Two 12 x 28 x 8 mm angular contact bearings sit in an aluminium housing, and this part, 1,500 a year, clamps their outer rings against a lip while 694 N of thrust works on them either way. Measured from the housing's mounting face, the ring's face (24 to 28 mm across) lies 4 mm down, in a recess 45.5 mm wide and 4.6 mm deep that has four M3 threads on a 36 mm circle; a 23 mm collar turns in the middle, and nothing may stand above the mounting face, because a carriage runs up close to it.

A plain disc does this, 45 mm across and 4 mm thick. It ends flush with the mounting face and hangs 0.6 mm above the recess floor, so the screws always pull it on to the rings. I turn it from free-cutting steel and grind the clamping face flat, since high spots there would press unevenly and bend the thin outer rings out of true.

The 24 mm bore leaves 0.5 mm round the turning collar, which keeps most dirt out without rubbing. Countersinks of 6.9 mm take the 6.72 mm heads just below the surface and leave about 2.2 mm of steel under them. At 0.7 N m each M3 screw pulls about 0.7 / (0.2 × 0.003) = 1,170 N. Four give 4.7 kN, well over the 694 N that tries to lift the cover.

CAD program (CadQuery, mm):

```python
"""Bearing cover.

z = 0 is the clamping face, on the ring 4 mm below the housing's mounting face.
+z points out of the housing; the countersunk face at z = 4 lies flush with the mounting face.
"""

import cadquery as cq

CLEAR = {2.5: 2.9, 3: 3.4, 4: 4.5, 5: 5.5, 6: 6.6}
LIP_D = 24
COVER_D = 45
COVER_T = 4
COVER_CIRCLE = 36
COVER_SINK = 6.9

cover = (
    cq.Workplane("XY")
    .circle(COVER_D / 2)
    .circle(LIP_D / 2)
    .extrude(COVER_T)
    .faces(">Z")
    .workplane(origin=(0, 0, COVER_T))
    .polarArray(COVER_CIRCLE / 2, 45, 360, 4)
    .cskHole(CLEAR[3], COVER_SINK, 90)
)

result = cover
```
